When a robot's soil probe is drawn in, its two sharp needles need a guard at the front, and the nose they come out of, 24 mm across and split lengthwise into two halves, needs holding together. With the nose's end face and axis as datum, the points stand 6 mm proud, and a moving strip 14 mm wide, parallel to the split and on edge when the probe lies level, must pass with the needles' root on one face, filling 3.2 mm to one side of the axis and 1 mm to the other; each half has a pilot hole for a 2 mm screw, 8 mm long, 7.5 mm from the axis across the split. Mud comes back with the needles and must fall out when the probe lies level, and the guard may reach at most 10 mm forward, to pass over pot rims; 12 a year.

Two screws, one into each half, make the guard the tie that keeps the nose shut.

It is 10 mm long, all that the pot rims allow, so the points sit 4 mm inside it. A guard 7 mm long would leave them 1 mm inside, which does not keep fingers off: a fingertip 14 mm thick dips 1.3 mm into an opening 8 mm wide, and further when pressed. A small finger can still get in, so a push-on cover goes over the guard whenever the probe is handled: a bought cap of soft red PVC for 22 mm tube, at least 10 mm deep, which also shuts the slot. It must come off before the probe is driven out. The opening is 17 × 8 mm: the strip has 1.5 mm at each edge and the needles' root 0.8 mm. A slot 5 mm wide breaks through the side that faces down when the probe lies level, and mud drops out there.

The screw heads are sunk 7.4 mm, which leaves 2.6 mm under them and 5.4 mm of screw in the nose. With 22 mm outside diameter there is 1.3 mm of wall between each counterbore and the opening, and as much to the outside below the chamfered edge.

Sintered PA12 is tough enough for knocks against pots, and the open ring needs no supports.

The model, in CadQuery:

```python
"""Probe cap. The green guard round the needles' points. It ties the nose's halves together, and its lower side is open, so that mud falls out.
The nose's end face is z = 0, +z points forward, and -x is down when the probe lies level."""

import cadquery as cq

M2_CLEAR = 2.4
M2_HEAD_ROOM = 4.4
PROBE_CAP_D = 22
PROBE_CAP_L = 10  # the points sit 4 inside; a bought soft cap for 22 mm tube covers them for handling
MOUTH, MOUTH_DRAIN, CAP_SCREW_R, PROBE_CAP_FLOOR = (17, 8), 5, 7.5, 2.6  # the needles stand free in it

mouth = cq.Workplane("XY").rect(*MOUTH).extrude(PROBE_CAP_L).edges("|Z").fillet(2)
drain = (
    cq.Workplane("XY")
    .center(-PROBE_CAP_D / 2, 0)
    .rect(PROBE_CAP_D, MOUTH_DRAIN)
    .extrude(PROBE_CAP_L)
)

cap = (
    cq.Workplane("XY")
    .circle(PROBE_CAP_D / 2)
    .extrude(PROBE_CAP_L)
    .faces(">Z")
    .edges()
    .chamfer(1)
    .cut(mouth)
    .cut(drain)
    .faces(">Z")
    .workplane(origin=(0, 0, PROBE_CAP_L))
    .pushPoints([(0, -CAP_SCREW_R), (0, CAP_SCREW_R)])
    .cboreHole(M2_CLEAR, M2_HEAD_ROOM, PROBE_CAP_L - PROBE_CAP_FLOOR)
)

result = cap
```
